This part joins an upright hydraulic motor to the gearbox below it, on a head that works under water, and keeps silt off the coupling between them.

Zero is the top of the gearbox's mounting foot, on the common axis. The underside of the motor's seat is at +95 mm. The jaw coupling turning inside is 65 mm across, and the middle of its spider is at +23 mm. Fitters must see the jaws engage, and later judge the spider's wear, from the front; the opening is shut with an M20 × 1.5 taper plug. Beams in front and behind are 106 mm apart.

Loads: 150 N m of torque between motor and gearbox, and 1.5 kN sideways from a jammed stone, 192 mm below the seat. Foot and seat are joined to it first and machined in line afterwards. Thirty a year.

A round tube guards the coupling and carries the torque in one piece. Stock tube of 80 × 5 mm in S235 is 70 mm inside, so the coupling turns with 2.5 mm all round, and it stands between the beams with 13 mm on each side.

It is sawn to 95 mm. The ends need no fine finish, since the foot and seat are machined after welding.

Strength is ample. The torque gives 150,000 / (2 × π × 37.5² × 5) = 3.4 MPa of shear. The jammed stone bends the tube with 1,500 × 0.192 = 288 N m, or 14 MPa. The plug has the stronger claim on the wall: 5 mm holds just over three turns of its thread.

The single M20 hole sits at +23 mm in front, level with the spider's middle, and shows both sets of jaws.

CAD program (FreeCAD, mm):

```python
"""Column. The plugged hole in front shows the coupling's jaws as they engage, and the spider's wear."""

import FreeCAD as App
import Part
from FreeCAD import Vector

HOOD_CENTRE = (-586, 165)
BEAM_TOP = 368
COLUMN_D = 80
COLUMN_WALL = 5
FACED_T = 11
SIGHT_HOLE = 20
AUGER = (-659, HOOD_CENTRE[1])
GEARBOX_TOP = 86
GEARBOX_SHOULDER = 54
COUPLING_HUB = 56
COUPLING_GAP = 20
FOOT_Z = AUGER[1] + GEARBOX_TOP
COLUMN_H = BEAM_TOP - FOOT_Z - 2 * FACED_T
COUPLING_Z = GEARBOX_SHOULDER + COUPLING_HUB + COUPLING_GAP / 2  # its spider's middle, above the auger
SIGHT_Z = COUPLING_Z - GEARBOX_TOP - FACED_T

column = Part.makeCylinder(COLUMN_D / 2, COLUMN_H)
column = column.cut(Part.makeCylinder(COLUMN_D / 2 - COLUMN_WALL, COLUMN_H))
column = column.cut(
    Part.makeCylinder(SIGHT_HOLE / 2, COLUMN_D, Vector(0, 0, SIGHT_Z), Vector(0, -1, 0))  # M20 x 1.5
)

result = column
Part.show(result)
```
